- Closes the underside of a robot arm's foot, so that mist and chips don't reach the wiring.
- Datum: the foot's mounting face, which lies flat on the customer's machine.
- The foot has a round recess, 155 mm across and 6 mm deep from that face. In its floor is an opening of 132 mm.
- Six M3 threads in the recess floor on a 142 mm circle, the first at 15°, then every 60°.
- A soft seal lies between cover and floor, 0.8 mm thick when squeezed.
- Screw heads are 3 mm high and 5.5 mm across. Nothing may touch the customer's machine.
- Load: only the seal's push.
- 4,000 a year.

Height decides the thickness. Of the recess's 6 mm, the seal takes 0.8 and the screw heads 3, which leaves 2.2 mm. A 1.5 mm sheet keeps the heads 0.7 mm clear of the customer's machine.

The cover is a flat disc of 154 mm, so it has 0.5 mm of play all round in the recess. It overlaps the opening by 11 mm, enough for the seal and the screws. Six holes of 3.4 mm sit on the 142 mm circle.

5052-H32 aluminium stands up to coolant mist and is a common sheet. The disc has no bends or formed edges, so it can be laser-cut complete with its holes, and 4,000 a year needs no press tool.

The part in CadQuery (millimetres):

```python
"""Sole cover. z = 0 is its outer face, 3.7 mm above the foot's mounting face; z points up into the foot."""

import cadquery as cq

CLEARANCE = {3: 3.4, 4: 4.5, 5: 5.5, 6: 6.6}
COVER_R = 77
COVER_THICK = 1.5
COVER_SCREW_R = 71


result = (
    cq.Workplane("XY")
    .circle(COVER_R)
    .polarArray(COVER_SCREW_R, 15, 360, 6)
    .circle(CLEARANCE[3] / 2)
    .extrude(COVER_THICK)
)
```
